A toy robot's left hand is made of two halves that meet on the forearm's middle plane, and this is the half toward the body, with the thumb. From the elbow axis (y up the forearm, forward −x), the forearm ends in a 2 mm wall from y −57 to −55 with an opening 12.3 mm wide and 10.2 mm deep across the plane; the shield's grip, 15 × 7 mm, enters the hand from the front at y −78 and has an 8.7 mm hole round (2, −78), where the other half offers a 5.5 mm screw boss. Hand and shield must resist a 70 N pull; 60,000 a year.

The hand has to lock into the forearm and lock the shield into itself, ideally with one screw. Two moulded ABS halves do that by closing round things.

At the wrist a neck 12 mm wide passes through the forearm's opening. A flange 16 mm wide, 0.2 mm behind the wall, keeps the hand from being pulled out. No fastener is needed there.

An 8.4 mm screw tube stands at (2, −78) and reaches into the grip's hole, so the shield cannot slide out even if the screw loosens a little. It reaches 1 mm past the middle plane, so a 70 N pull bears on 4.5 mm of it with 70/(8.4 × 4.5) = 1.9 MPa. Bending at its root, 12.8 mm from the middle of that load, counts for more: the tube is 8.7 mm outside and 5.9 mm inside there, a section modulus of 51 mm³, and without help from the other half's boss it sees 70 × 12.8/51 = 18 MPa, under half of the 40 MPa or so at which ABS yields. The slot is 15.3 mm wide, and a rib 0.1 mm from the grip, near its end, stops it rocking.

The shell is 2 mm thick, but 3.5 mm at the fingers, which stand 1.5 mm proud over a smooth inside; they take about (3.5/2)² = 3 times as long to cool, and set the moulding cycle. They should be hollowed from inside, 1.5 mm deep and 4 mm wide behind each finger and ending at the tube and the rib, which brings them to about 2 mm and still draws. Fingers and thumb are rounded reliefs that all draw sideways, so the mould needs no slides.

The part in CadQuery (millimetres):

```python
"""Left fist inner."""

import math
import cadquery as cq

WALL = 2
DRAFT = 0.7
PLAY = 0.2
SKIN, MIDDLE, ROOM = 0, -WALL / 2, -WALL
CLEAR_D, BOSS_D, WELL_D, TUBE_D = 2.9, 5.5, 5.7, 8.4
FLOOR, LIP = 1.8, 1
WRIST_Y = -57
FIST_TOP, FIST_BOTTOM, FIST_END, FIST_Z = -16, 25, -94, 16
GRIP_AT, GRIP_W, GRIP_T, GRIP_WIRE_Y = (2, -78), 15, 7, -67.5
STEPS = 16  # spans of a cushion from foot to crown


def rect(x0, y0, x1, y1, r=0):
    """An outline is a list of corners (x, y, radius), counterclockwise."""
    return [(x0, y0, r), (x1, y0, r), (x1, y1, r), (x0, y1, r)]


def centred(x, y, w, h, r=0):
    return rect(x - w / 2, y - h / 2, x + w / 2, y + h / 2, r)


def corners(outline, grow=0):
    """The outline moved out by grow: start, apex, end and weight of each corner's arc."""
    spots, found = [cq.Vector(x, y, 0) for x, y, _ in outline], []
    for k, spot in enumerate(spots):
        before = (spot - spots[k - 1]).normalized()
        after = (spots[(k + 1) % len(spots)] - spot).normalized()
        turn = math.atan2(before.cross(after).z, before.dot(after))
        outward = (before + after).normalized().cross(cq.Vector(0, 0, 1))
        apex = spot + outward * (grow / math.cos(turn / 2))
        radius = outline[k][2]
        reach = max(radius + grow, 0.2) * math.tan(turn / 2) if radius else 0
        found.append((apex - before * reach, apex, apex + after * reach, math.cos(turn / 2)))
    return found


def contour(outline, z=0, grow=0):
    arcs, up, edges = corners(outline, grow), cq.Vector(0, 0, z), []
    for (start, apex, end, weight), (onward, *_) in zip(arcs, arcs[1:] + arcs[:1]):
        if (end - start).Length > 1e-6:
            middle = ((start + end) * 0.5 + apex * weight) * (1 / (1 + weight))
            edges.append(cq.Edge.makeThreePointArc(start + up, middle + up, end + up))
        edges.append(cq.Edge.makeLine(end + up, onward + up))
    return cq.Wire.assembleEdges(edges)


def block(outline, z0, z1, draft=DRAFT):
    """The outline at z0, drawn to z1; it narrows on the way, or widens if the draft is negative."""
    inset = abs(z1 - z0) * math.tan(math.radians(draft))
    return cq.Workplane(obj=cq.Solid.makeLoft([contour(outline, z0), contour(outline, z1, -inset)], True))


def pin(x, y, d, z0, z1, draft=DRAFT):
    """A round pin of diameter d at z0, drawn to z1."""
    base = cq.Plane(origin=(x, y, z0), xDir=(0.6, 0.8, 0), normal=(0, 0, 1 if z1 > z0 else -1))
    height = abs(z1 - z0)
    if not draft:
        return cq.Workplane(base).circle(d / 2).extrude(height)
    cone = cq.Solid.makeCone(d / 2, d / 2 - height * math.tan(math.radians(draft)), height)
    return cq.Workplane(obj=cone.moved(base.location))


def across_x(d, x0, x1, y=0, z=0):
    return cq.Workplane(cq.Plane(origin=(x0, y, z), xDir=(0, 0, -1), normal=(1, 0, 0))).circle(d / 2).extrude(x1 - x0)


def across_y(d, y0, y1, x=0, z=0):
    return cq.Workplane(cq.Plane(origin=(x, y0, z), xDir=(0, 0, -1), normal=(0, 1, 0))).circle(d / 2).extrude(y1 - y0)


def cushion(outline, crown, height, full, grow=0):
    """A half shell's body. It rises from the outline with draft and curves over into a flat crown, which is a box (x0, y0, x1, y1).
    full is 0.55 for an elliptic section and 0.9 for a boxy one."""
    tall = height + grow
    xs, ys = [p[0] for p in outline], [p[1] for p in outline]

    def shrink(p):
        return cq.Vector(
            crown[0] + (p.x - min(xs)) * (crown[2] - crown[0]) / (max(xs) - min(xs)),
            crown[1] + (p.y - min(ys)) * (crown[3] - crown[1]) / (max(ys) - min(ys)),
            0,
        )

    plain, foot = corners(outline), corners(outline, grow)
    flank = corners(outline, grow - full * tall * math.tan(math.radians(1)))
    shoulder, top = cq.Vector(0, 0, full * tall), cq.Vector(0, 0, tall)
    ribs = []
    for p, f, s in zip(plain, foot, flank):
        corner = []
        for i in range(3):
            t = shrink(p[i])
            corner.append([f[i], s[i] + shoulder, t + (s[i] - t) * full + top, t + top])
        ribs.append(corner)

    # level sections, closer together near the foot and the crown
    sections = []
    for n in range(STEPS + 1):
        v = (1 - math.cos(math.pi * n / STEPS)) / 2
        a, b, c, d = (1 - v) ** 3, 3 * v * (1 - v) ** 2, 3 * v ** 2 * (1 - v), v ** 3
        level = [[r[0] * a + r[1] * b + r[2] * c + r[3] * d for r in corner] for corner in ribs]
        edges = []
        for k, (start, apex, end) in enumerate(level):
            weight = plain[k][3]
            pull = 4 / 3 * weight / (1 + weight)
            edges.append(cq.Edge.makeBezier([start, start + (apex - start) * pull, end + (apex - end) * pull, end]))
            edges.append(cq.Edge.makeLine(end, level[(k + 1) % len(level)][0]))
        sections.append(cq.Wire.assembleEdges(edges))
    return cq.Workplane(obj=cq.Solid.makeLoft(sections))


def tube(x, y, tip, root=45):
    """A screw tube that takes the other half's boss, whose tip lies at tip, in a socket."""
    return (
        pin(x, y, TUBE_D, tip - LIP, root, -0.55)
        .cut(pin(x, y, BOSS_D + PLAY, tip, tip - 2 * LIP, -2))
        .cut(pin(x, y, CLEAR_D, tip - 1, root + 1, 0))
    )


FIST = [(FIST_TOP, FIST_END, 8), (FIST_BOTTOM, FIST_END, 8), (FIST_BOTTOM, -69, 12), (13, WRIST_Y - 0.3, 4), (FIST_TOP, WRIST_Y - 0.3, 8)]
FIST_CROWN = (-8, -86, 18, -68)


def fist_body(grow):
    """The hand and the thumb."""
    thumb = cushion(rect(FIST_TOP + 0.6, -88, 2, -61, 7), (-9, -78, -5, -70), 24, 0.75, grow)
    return cushion(FIST, FIST_CROWN, FIST_Z, 0.75, grow).union(thumb)


def make_left_fist_inner():
    fist = fist_body(SKIN)

    # fingers
    swell = cushion(FIST, FIST_CROWN, FIST_Z, 0.75, 1.5)
    for k in range(4):
        finger = rect(FIST_TOP + 3.2 + 9.4 * k, -99, FIST_TOP + 11.4 + 9.4 * k, -72, 2)
        fist = fist.union(block(finger, 0, 60).intersect(swell))

    # wrist
    fist = fist.union(block(centred(0, WRIST_Y + 0.5, 12, 4), 0, 5))
    fist = fist.union(block(centred(0, WRIST_Y + 3.2, 16, 2), 0, 7))

    fist = fist.cut(fist_body(ROOM))

    # the rib and the screw tube end inside the wall
    beyond = cq.Workplane("XY").box(600, 600, 100, centered=(True, True, False)).cut(fist_body(MIDDLE))
    rib = block(centred(GRIP_AT[0] + 6.3, GRIP_AT[1], 1.4, GRIP_W - 1), GRIP_T / 2 + 0.1, 30, draft=-0.55)  # it bears on the grip's end
    fist = fist.union(rib.cut(beyond)).union(tube(*GRIP_AT, 0).cut(beyond))

    # The slot for the grip, and openings for leads at the wrist and the front, which only the right hand, this one's mirror image, uses.
    fist = fist.cut(block(centred(FIST_TOP + 1, GRIP_AT[1], 6, GRIP_W + 0.3), -1, GRIP_T / 2 + 0.1, draft=0.55))
    fist = fist.cut(across_y(4.5, WRIST_Y - 5, WRIST_Y + 7))
    fist = fist.cut(across_x(3, FIST_TOP - 2, FIST_TOP + 4, GRIP_WIRE_Y))

    # screw well
    fist = fist.cut(pin(*GRIP_AT, WELL_D, FLOOR, 50, -0.55))
    return fist.mirror("XY")


result = make_left_fist_inner()
```
